A slide switch lies lever-down in a pocket in a toy quadcopter's belly, and this piece backs it up when a finger presses on the lever with up to 5 N. From the middle of the switch's back, with y along its travel, the back is 8.1 mm long and flush with two 3 mm bosses at y ±6.4, cored 3.3 mm deep for 1.4 x 4 mm screws with 2.7 mm heads; three terminals, 0.6 mm wide, stand up 3.2 mm at y −2.5, 0 and 2.5. The switch arrives with two 0.7 mm leads already soldered on and a plug at their far end, and 100,000 a year are assembled by hand.

Because the switch comes wired, a closed frame could not be put over it without threading the plug through. This is a flat ABS bar, 17 x 4.2 x 1.2 mm, with a 6.2 x 1.3 mm slot for the terminals. A 1.2 mm gap in one side lets the leads slip in sideways.

The gap leaves only 1.45 mm of width at the middle, so that section decides the thickness. The switch's stiff back presses near its ends, 2.35 mm from the screws. Half of 5 N there gives 5.9 N mm, or about 17 MPa, which ABS carries.

The screws pass through 1.6 mm holes and reach 2.8 mm into the bosses, short of the bottom. The outline is the same on both faces and needs no slides, so the mould is simple.

The model, in build123d:

```python
"""Retainer. Backs the switch against a finger. The switch comes wired: its leads slip into the slot from the side"""

from build123d import *

CLEAR = 1.6
RETAINER_PITCH, RETAINER_W, RETAINER_T, RETAINER_SLOT, RETAINER_GAP = 12.8, 4.2, 1.2, (6.2, 1.3), 1.2

with BuildPart() as retainer:
    with BuildSketch():
        SlotCenterToCenter(RETAINER_PITCH, RETAINER_W, rotation=90)
        RectangleRounded(*RETAINER_SLOT, 0.3, rotation=90, mode=Mode.SUBTRACT)
        Rectangle(RETAINER_W, RETAINER_GAP, align=(Align.MIN, Align.CENTER), mode=Mode.SUBTRACT)
    extrude(amount=RETAINER_T)
    with GridLocations(0, RETAINER_PITCH, 1, 2):
        Hole(CLEAR / 2)

result = retainer.part
```
